A hinge pin is wanted for a pneumatic clamp, where it passes through a solid steel part 22 mm wide and a 3 mm link on each side of it. All three have 8 mm H7 holes. The links pull one way and the middle part the other, with 5.4 kN in total at the highest pressure, while the joint rocks under grease in coolant and chips. The pin must come out with hand tools. Nearby screw heads leave 23.5 mm on either side of the middle. Each clamp has two such joints, so 4,000 pins a year are needed.

Bending sets the material. Each link pulls 2,694 N at 12.6 mm from the middle, and the solid part pushes back on average at 5.5 mm, so the moment is 19 N·m. On a 7.95 mm pin that makes 390 MPa, which asks for hardened steel; coolant asks for stainless. Grade 420 gives both, hardened to about 48 HRC.

The pin is turned, grooved, hardened, ground and passivated. Its 7.95 mm diameter leaves 0.05 mm for grease in the 8 mm holes. Two 7.6 mm grooves take standard circlips, so pliers release it from either end. They stand 28.5 mm apart, half a millimetre more than the three parts together, so plate tolerance can't jam the joint. The grooves lie outside the links, where the pin carries no bending. At 32.9 mm overall, it stays 7 mm clear of the screw heads. That is too little to slide it out between them, as the heads reach 1.5 mm into its path: at that joint, the screw on the side where the pin leaves comes out first, with a hex key.

The model, in build123d:

```python
"""Link pin 63."""

from functools import cache
from math import asin, cos, degrees, radians, sin, sqrt
from types import SimpleNamespace
from build123d import *

BORES = (25, 32, 40, 50, 63)
SIZES = dict(
    # Place in the row
    x=(217.2, 174.8, 126.2, 68.6, 0),
    y=(12.5, 13, 11.5, 10, 0),
    # Body
    square=(40, 44, 52, 62, 75),
    over_rib=(42, 50, 58.5, 71.5, 84.5),
    height=(51, 55, 61, 68, 77),
    bevel=(2.5, 2, 2.5, 4, 3),
    rib_face=(10, 15, 16, 20, 20),
    switch_x=(6.5, 8.6, 10.4, 13.5, 13.4),  # middle of the floor of the slanted switch groove
    switch_y=(14.8, 18, 21.7, 26.4, 33.3),
    switch_angle=(15, 18, 20, 30, 27),
    # Mounting holes, alike at both ends
    pitch=(28, 34, 40, 48, 60),
    mount_m=(6, 6, 8, 8, 8),
    mount_depth=(17, 17, 22.5, 23.5, 23.5),
    through_d=(5.2, 5.2, 6.8, 6.8, 6.8),
    cbore_d=(8.6, 8.6, 10.5, 11, 11),
    cbore_depth=(7, 7, 7.5, 8.5, 8.5),
    # Ports, each from its own end face
    port_name=("M5", "Rp1/8", "Rp1/8", "Rp1/4", "Rp1/4"),
    port_low=(5.5, 9, 9, 11, 12),
    port_high=(8, 10, 10, 10, 10),
    feed_d=(1.2, 2, 2, 3, 3),  # drilling from the port's floor into the bore
    feed_low_shift=(1.45, 0, 0.5, 0, 0),  # off centre, to pass the cover's O-ring
    feed_high_shift=(1, 0, 0.5, 1, 2.5),
    # Covers
    boss_d=(17, 22, 28, 38, 40),
    boss_proud=(2, 3, 3, 4, 4),
    recess=(2.4, 3, 3.5, 4, 5),
    flange=(1, 1.5, 1.5, 1.5, 2),
    top_stop=(9, 11, 11, 12, 13),  # hub of the rod cover, below the body's top
    bush_length=(5, 8, 8, 10, 10),
    # Piston and rod
    stroke=(20, 20, 25, 30, 35),
    piston_length=(13, 13, 13, 13, 15),
    piston_m=(5, 6, 8, 10, 10),
    piston_screw_length=(20, 20, 25, 25, 25),
    rod_d=(10, 12, 16, 20, 20),
    slot=(6, 8, 8, 10, 10),
    tongue_above=(7, 7, 8, 10.5, 11.5),  # from the rod pin
    tongue_below=(9, 14, 12, 14, 15),
    # Lever
    arm_square=(12.5, 16, 16, 19, 22),
    arm_length=(50, 60, 65, 75, 85),
    reach=(45, 53, 58, 66, 76),  # rod pin to tip
    arm_chamfer=(0.5, 0.8, 0.8, 0.8, 0.8),
    slot_end=(10, 10.5, 11, 14.5, 15.5),  # from the rod pin
    lever=(14, 17, 20, 23, 29.5),  # rod pin to fulcrum
    nose=(27.5, 33, 34, 38, 40.5),  # fulcrum to clamping point
    open_angle=(82, 73, 71, 76, 68),  # above level, with the rod fully in; the stroke then reaches work 3 degrees below level
    stands_at=(76, 67, 71, 75, 65),
    pin_d=(5, 6, 6, 8, 8),
    link_length=(17, 24, 25, 31, 35),
    link_width=(12, 11, 11, 14, 16),
    link_thickness=(2.5, 2.5, 2.5, 3, 3),
    pin_end=(0.8, 0.8, 0.8, 2, 1.3),  # beyond the circlip's groove
    # Bracket
    bar_length=(39, 43.5, 51, 61, 74),
    bar_depth=(12, 12, 14, 14, 16),
    bar_height=(7, 5, 5, 8, 9.5),
    bar_bevel=(0, 0, 0, 0, 3),  # on the rear corners
    base_pin=(16, 14.5, 15.5, 18, 20),  # above the body
    lug_height=(21, 20, 22, 25, 27),
    lug_chamfer=(2.5, 1, 1, 1, 1),  # the smallest arm swings close past its lug, between the links
    screw_kind=("button", "small cap", "cap", "cap", "cap"),
    screw_length=(22, 20, 25, 30, 30),
    # Ratings
    swing=(82, 73, 71, 80, 72),  # the least that the arm turns in a full stroke
    clamping_kg=(15, 25, 44, 71, 136),
    grams=(270, 420, 550, 950, 1450),
)
OVERTRAVEL = 1  # within the stroke's tolerance of +1.4/0; the work stops the arm before the cover stops the piston
SEAT_STEP = 1  # the covers' seats are this much larger than the bore, a side
LEAD = 0.3
RELIEF_BALL, RELIEF_DEPTH = 8, 0.6  # dimple that keeps the upper feed hole's edge off the piston seal as it goes in
PLATE_SCATTER = 0.15
PIN_PLAY = 0.05
TONGUE_PLAY = 0.2
SIDE_PLAY = 0.1
ROD_PLAY, CHROME = 0.04, 0.015  # the plated rod is ROD_PLAY under its nominal size; it is drawn as ground, without the chrome
LIP_GAP = 0.6
CORD_GROOVE = 2
COVER_LAND = 1
COVER_NECKS = (0.5, 1)  # lower and upper: they set each O-ring past its mouth of the bore
SEAL_LIP, BUSH_WALL, BUSH_SHOULDER, SHOULDER_GAP = 1, 1, 1, 0.2
CUP_SECTION = 2.5
CUP_GROOVE = 3.5
HUB_WALL = 2
PISTON_LAND = 1.2
PISTON_WEB = 1
ROD_RECESS = 4.5
SEAL_SECTION = 4
SEAL_GROOVE = 3.4
GROOVE_PLAY = 0.2
GASKET_LAND, GASKET_STRETCH = 1.2, 0.5  # the O-ring round the rod's end, which shuts the screw's hole off from the upper chamber
BAND_WALL = 1.5
BAND_WIDTH = 2
ROD_CHAMFER = 0.5
THREAD_PITCH = {5: 0.8, 6: 1, 8: 1.25, 10: 1.5}


def table(names, rows):
    return {key: SimpleNamespace(**dict(zip(names.split(), row))) for key, row in rows.items()}


PORTS = table("d pitch drill thread depth plug_d plug_flange plug_hollow plug_length", {
    "M5": (5, 0.8, 4.2, 5.5, 7, 6, 0.6, 2.6, 4),
    "Rp1/8": (9.728, 0.907, 8.6, 7.4, 9, 12, 0.8, 6.5, 6),
    "Rp1/4": (13.157, 1.337, 11.5, 9.7, 11.8, 15, 0.8, 8.5, 7)})
DIN471 = table("thickness groove_d groove_width back lug eye", {
    5: (0.6, 4.8, 0.7, 1.1, 2.5, 1), 6: (0.7, 5.7, 0.8, 1.3, 2.7, 1.2), 8: (0.8, 7.6, 0.9, 1.5, 3.2, 1.2)})


def rod_pin_height(s, angle):
    """Where the rod pin is when the arm stands at angle above level."""
    offset = s.base_y - s.lever * cos(radians(angle))
    return s.base_z + sqrt(s.link_length ** 2 - offset ** 2) - s.lever * sin(radians(angle))


def clamp_sizes(bore):
    """One column of SIZES, and what follows from it."""
    s = SimpleNamespace(bore=bore, **{name: row[BORES.index(bore)] for name, row in SIZES.items()})
    s.port, s.rib_y = PORTS[s.port_name], s.square / 2 - s.over_rib
    s.tail, s.tongue = s.arm_length - s.reach, s.slot - TONGUE_PLAY
    s.port_z = (s.port_low, s.height - s.port_high)
    s.feed_z = (s.port_z[0] + s.feed_low_shift, s.port_z[1] - s.feed_high_shift)
    s.relief_y = (RELIEF_BALL - bore) / 2 - RELIEF_DEPTH
    s.seat_d, s.seat_depth = bore + 2 * SEAT_STEP, s.recess + s.flange
    s.bottom_rim, s.top_rim = (s.flange + neck + CORD_GROOVE + COVER_LAND for neck in COVER_NECKS)
    s.cord_bore, s.gasket_bore = bore - 2.5, s.rod_d - GASKET_STRETCH
    s.boss_top, s.hub_length = s.recess + s.boss_proud, s.top_stop - s.recess
    s.cup_z = s.boss_top - SEAL_LIP - CUP_GROOVE
    s.bush_top = s.cup_z - BUSH_SHOULDER
    s.lip_d, s.shoulder_d, s.bush_d = (s.rod_d + 2 * gap for gap in (LIP_GAP, SHOULDER_GAP, BUSH_WALL))
    s.hub_d = s.rod_d + 2 * (CUP_SECTION + HUB_WALL)
    s.travel = s.stroke + OVERTRAVEL
    s.bottom_stop = s.height - s.top_stop - s.travel - s.piston_length
    s.seal_z = PISTON_LAND + BAND_WIDTH + GROOVE_PLAY + PISTON_WEB  # the guide band lies lowest, furthest from the bush
    s.magnet_z = s.seal_z + SEAL_GROOVE + PISTON_WEB
    s.magnet_width = round(s.piston_length - PISTON_WEB - s.magnet_z - GROOVE_PLAY, 1)
    s.piston_grooves = [(PISTON_LAND, BAND_WIDTH + GROOVE_PLAY, BAND_WALL),  # from, width, depth under the bore
                        (s.seal_z, SEAL_GROOVE, SEAL_SECTION), (s.magnet_z, s.magnet_width + GROOVE_PLAY, SEAL_SECTION)]
    s.gasket_z = s.piston_length - GASKET_LAND - CORD_GROOVE
    s.ground_d = round(s.rod_d - ROD_PLAY - 2 * CHROME, 3)
    s.rod_thread = s.piston_screw_length - s.piston_length + ROD_RECESS + 3
    s.rod_drilled = s.rod_thread + 3 * THREAD_PITCH[s.piston_m]
    s.base_y, s.base_z = s.pitch / 2, s.height + s.base_pin
    s.fulcrum_y = s.lever * cos(radians(s.stands_at))
    s.link_lean = degrees(asin((s.base_y - s.fulcrum_y) / s.link_length))
    s.fulcrum_z = s.base_z + s.link_length * cos(radians(s.link_lean))
    s.rod_pin_z = rod_pin_height(s, s.stands_at)
    s.lift_open, s.lift_level = (rod_pin_height(s, angle) - s.rod_pin_z for angle in (s.open_angle, 0))
    s.rod_eye = round(s.rod_pin_z + s.lift_open - s.bottom_stop - s.piston_length + ROD_RECESS, 1)
    s.rod_z = s.rod_pin_z - s.rod_eye
    s.piston_z = s.rod_z + ROD_RECESS - s.piston_length
    s.lifts = [round(s.bottom_stop - s.piston_z + run, 3) for run in (0, s.travel)]
    s.rod_length, s.neck_d = s.rod_eye + s.tongue_above, s.rod_d - 2 * ROD_CHAMFER
    s.rod_pin_grip = s.arm_square + 2 * SIDE_PLAY  # between the circlips
    s.link_pin_grip = s.rod_pin_grip + 2 * (s.link_thickness + PLATE_SCATTER)
    return s


CLAMPS = {bore: clamp_sizes(bore) for bore in BORES}


def half_section(points):
    """The outline (radius, z) of a round piece."""
    with BuildSketch(Plane.XZ) as section:
        with BuildLine():
            Polyline(*points, close=True)
        make_face()
    return section.sketch


def ring_section(inner_d, outer_d, z, width):
    return half_section([(inner_d / 2, z), (outer_d / 2, z), (outer_d / 2, z + width), (inner_d / 2, z + width)])


def rims(part, d, *heights):
    """The round edges of diameter d, at the heights given or at any."""
    return [e for e in part.edges().filter_by(GeomType.CIRCLE)
            if abs(2 * e.radius - d) < 0.001 and (not heights or any(abs(e.arc_center.Z - z) < 0.001 for z in heights))]


def grooved_pin(s, grip):
    """A pin with two grooves to DIN 471, grip apart. It is hardened: the largest clamp bends it to 390 MPa at 1 MPa of air."""
    d, clip = s.pin_d, DIN471[s.pin_d]
    with BuildPart() as pin:
        Cylinder((d - PIN_PLAY) / 2, grip + 2 * (clip.groove_width + s.pin_end))
        chamfer(rims(pin, d - PIN_PLAY), LEAD)
        for z in (grip / 2, -grip / 2 - clip.groove_width):
            revolve(ring_section(clip.groove_d, d, z, clip.groove_width), Axis.Z, mode=Mode.SUBTRACT)
    return pin.part


@cache
def make_link_pin(bore):
    return grooved_pin(CLAMPS[bore], CLAMPS[bore].link_pin_grip)


result = make_link_pin(63)
```
